Four hubs in each toy, 400,000 a year, carry the legs on the ends of two driven shafts and are also the shafts' bearings. Distances run along the shaft from the body's middle. The shaft is 6 mm steel, 4.5 mm over one flat, and ends at 34.5 mm. A gear case reaches out to 25.7 mm. The body's wall lies between about 27.9 and 30 mm, with an 11.2 mm bore that is split, so it can close round the hub. The leg starts at 30.7 mm and has a socket about 8.4 mm square, with a rib 1.6 mm wide and 0.8 mm high on the side that the shaft's flat faces. The socket's floor is at 41.4 mm and is 1.6 mm thick; a 2.6 x 8 mm thread-forming screw goes in through it and holds the leg on. A held leg puts 0.5 N m on one hub, and a child may pull the leg outward with 90 N. The bearing is greased and sees carpet dust.

Acetal suits a piece that must slide in an ABS bore and grip a steel shaft. Moulding gives the D-shaped bore at no extra cost per piece.

The bore is 0.08 mm under the shaft's size, for a press fit 8.2 mm deep, of which the lead-in takes 0.5 mm. At 0.5 N m the half of the flat that works sees about 290 N on 20 mm², or 14 MPa on average, well within acetal's strength.

An 11 mm journal leaves 0.2 mm of play in the wall. Behind it a flange, 14 mm across and 1.2 mm thick, stops the hub from being pulled out. At 90 N it shears at only 2 MPa.

The outer end is an 8.4 mm square with half a degree of taper, so the leg slides on easily. A groove in one side, in line with the flat, lets the leg go on one way only. The solid end beyond the shaft has a 2.08 mm pilot for the leg's screw.

The model, in FreeCAD:

```python
"""Leg hub."""

import math
import FreeCAD as App
import Part
from FreeCAD import Vector

LEAST_DRAFT = 0.55
SHELL_PILOT = 2.08
LEG_FLAT = 30.7
SHAFT_D = 6
SHAFT_OVER_FLAT = 4.5
SHAFT_LENGTH = 69
GRIP = 0.08
HUB_D, HUB_FLANGE, HUB_SQUARE, HUB_END = 11, (14, 26.3, 27.5), 8.4, 41.4  # the flanges leave 0.75 of end play between the body's walls
HUB_KEY, KEY_PLAY = (0.8, 1.6), 0.15  # a rib in each leg, so that it goes on one way only: height, width


def tan(angle):
    return math.tan(math.radians(angle))


Z = Vector(0, 0, 1)


def peg(at, along, d, length, draft=0):
    """A round post or pin of diameter d at its start; it grows by the draft, or shrinks if that is negative."""
    if draft:
        return Part.makeCone(d / 2, d / 2 + length * tan(draft), length, Vector(*at), along)
    return Part.makeCylinder(d / 2, length, Vector(*at), along)


def pilot(at, along, d, depth):
    """The hole for a thread-forming screw."""
    return peg(at, along, d, depth, -LEAST_DRAFT)


def rectangle(at, width, depth, corner=0):
    """A level outline centred on at, with its corners rounded if a radius is given."""
    x, y = width / 2, depth / 2
    if not corner:
        points = [(-x, -y), (x, -y), (x, y), (-x, y), (-x, -y)]
        return Part.makePolygon([at + Vector(px, py, 0) for px, py in points])
    cx, cy = x - corner, y - corner
    return Part.Wire([
        Part.makeLine(at + Vector(-cx, -y, 0), at + Vector(cx, -y, 0)),
        Part.makeCircle(corner, at + Vector(cx, -cy, 0), Z, 270, 360),
        Part.makeLine(at + Vector(x, -cy, 0), at + Vector(x, cy, 0)),
        Part.makeCircle(corner, at + Vector(cx, cy, 0), Z, 0, 90),
        Part.makeLine(at + Vector(cx, y, 0), at + Vector(-cx, y, 0)),
        Part.makeCircle(corner, at + Vector(-cx, cy, 0), Z, 90, 180),
        Part.makeLine(at + Vector(-x, cy, 0), at + Vector(-x, -cy, 0)),
        Part.makeCircle(corner, at + Vector(-cx, -cy, 0), Z, 180, 270),
    ])


def block(at, size, length, draft=0, corner=0):
    """The same with four sides, upright: size[0] lies along x."""
    at, grow = Vector(*at), length * tan(draft)
    start = rectangle(at, size[0], size[1], corner)
    end = rectangle(at + Z * length, size[0] + 2 * grow, size[1] + 2 * grow, corner + grow if corner else 0)
    return Part.makeLoft([start, end], True, True)


def shaft_section(play=0):
    """The D of the cross shaft; its flat faces x."""
    r = (SHAFT_D + play) / 2
    flat = SHAFT_OVER_FLAT - SHAFT_D / 2 + play / 2
    y = math.sqrt(r**2 - flat**2)
    angle = math.degrees(math.atan2(y, flat))
    arc = Part.makeCircle(r, Vector(0, 0, 0), Z, angle, 360 - angle)
    return Part.Face(Part.Wire([arc, Part.makeLine(Vector(flat, -y, 0), Vector(flat, y, 0))]))


def chamfer_top(shape, z, size):
    """Chamfers the edges that lie at height z."""
    return shape.makeChamfer(size, [e for e in shape.Edges if abs(e.CenterOfMass.z - z) < 0.001])


flange_d, flange_from, flange_to = HUB_FLANGE
flange = peg((0, 0, flange_from), Z, flange_d, flange_to - flange_from)  # the body's seam holds it in
flange = chamfer_top(flange, flange_to, 0.4)
neck = peg((0, 0, flange_to), Z, HUB_D, LEG_FLAT - flange_to, -LEAST_DRAFT)
square = block((0, 0, LEG_FLAT), (HUB_SQUARE, HUB_SQUARE), HUB_END - LEG_FLAT, -0.5, 1.4)
square = chamfer_top(square, HUB_END, 0.4)
hub = flange.fuse(neck).fuse(square).removeSplitter()

hub = hub.cut(block((HUB_SQUARE / 2, 0, LEG_FLAT), (2 * (HUB_KEY[0] + KEY_PLAY), HUB_KEY[1] + 2 * KEY_PLAY), HUB_END - LEG_FLAT, 0.5))
hub = hub.cut(shaft_section(-GRIP).extrude(Z * (SHAFT_LENGTH / 2)))  # the flat carries the torque, the flange the pull
hub = hub.cut(peg((0, 0, flange_from), Z, SHAFT_D + 1, 0.5, -45))
hub = hub.cut(pilot((0, 0, HUB_END), -Z, SHELL_PILOT, HUB_END - flange_from))

result = hub.removeSplitter()
Part.show(result)
```
